- Joins the three upright layers of a toy driver figure, each 2.5 mm thick, and keeps them at their distance.
- Datum: centre of the middle layer's slot, which is 24.3 mm high and 2.8 mm wide. The key is pushed through it from the side.
- The inner faces of the outer layers must stand 4 mm either side of the middle layer's centre plane.
- The seat holds the middle layer and one outer layer at their feet, at this distance. The middle layer need not be held sideways by the key.
- Each outer layer has two slots, 2.8 mm wide, one above the other. One runs from 12.15 to 4.85 mm below the datum, the other from 3.35 to 12.15 mm above it.
- The nearer cab wall is 17.25 mm from the centre plane.
- A child assembles the figure by hand, without glue, and can take it apart.
- It sees finger forces only.
- 30,000 pieces a year.

The key must pass a 24.3 mm slot and still stop the outer layers at a fixed distance. A flat I of 2.5 mm MDF does both, and laser cutting gives its notches in the same pass.

The body is 24 mm high and 8 mm wide. On each side two tabs, 7 and 8.5 mm high, go through the outer layer's slots. The edge between them is the shoulder that the layer rests on, 4 mm from the middle. Since the tabs stay within the body's height, the whole key slides through the middle layer.

The tabs stand 5 mm out of the outer layers. An elastic band runs round each pair, in notches 1.6 mm deep at the top and bottom ends. Each notch is a wedge with one flank at 30 degrees, so the band draws itself in and presses on the layer. The key is 23 mm wide overall and clears the cab wall by more than 5 mm.

CAD program (build123d, mm):

```python
"""Driver key, drawn flat: x runs across the figure and y up. The datum is at x = y = 0, halfway through the board."""

from math import radians, tan
from build123d import *

T = 2.5
LEAD = 0.4  # the notches are cut this far past the ends of the tabs
BAND_CORD = 1.5
BAND_TAB, BAND_NOTCH, BAND_TAB_OUT = 24, 1.6, 5
BAND_SEAT = 0.3  # the notch leaves 1.05 above the board, and so squeezes even the thinnest band by 0.3
BAND_RAMP = 30  # the notch's lead-in: its mouth is as wide as the cord, so that the band draws itself in and wedges on the board
KEY_TABS = [(-12, -5), (3.5, 12)]
LIMB_Y = 4


def at(point, angle=0):
    return Location((*point, 0), (0, 0, angle))


def outline(corners):
    with BuildSketch() as shape:
        Polygon(*[corner[:2] for corner in corners], align=None)
        for u, v, *radius in corners:
            if radius:
                fillet(shape.vertices().sort_by_distance((u, v, 0))[0], radius[0])
    return shape.sketch


def block(u0, u1, v0, v1):
    return outline([(u0, v0), (u1, v0), (u1, v1), (u0, v1)])


def band_notches(length):
    """A wedge with a round bottom in each end of a tab; the band's middle lies on v = 0."""
    r, mouth = BAND_CORD / 2, length / 2 + LEAD
    point = length / 2 - BAND_NOTCH + r - r / tan(radians(BAND_RAMP / 2))
    with BuildSketch() as shape:
        add(outline([(point, -r, r), (mouth, -r), (mouth, (mouth - point) * tan(radians(BAND_RAMP)) - r)]))
        mirror(about=Plane.YZ)
    return shape.sketch


def band_tabs(spans=((-BAND_TAB / 2, BAND_TAB / 2),)):
    """A row of tabs, notched at both ends of the row for an elastic band."""
    with BuildSketch() as shape:
        for u0, u1 in spans:
            add(outline([(u0, 0), (u1, 0), (u1, T + BAND_TAB_OUT, 2.5), (u0, T + BAND_TAB_OUT, 2.5)]))
        with Locations((0, T + BAND_SEAT)):
            add(band_notches(spans[-1][1] - spans[0][0]), mode=Mode.SUBTRACT)
    return shape.sketch


with BuildPart() as part:
    with BuildSketch():
        add(block(-LIMB_Y, 0, -BAND_TAB / 2, BAND_TAB / 2))
        with Locations(at((-LIMB_Y, 0), 90)):
            add(band_tabs(KEY_TABS))
        mirror(about=Plane.YZ)
    extrude(amount=T)

result = part.part
```
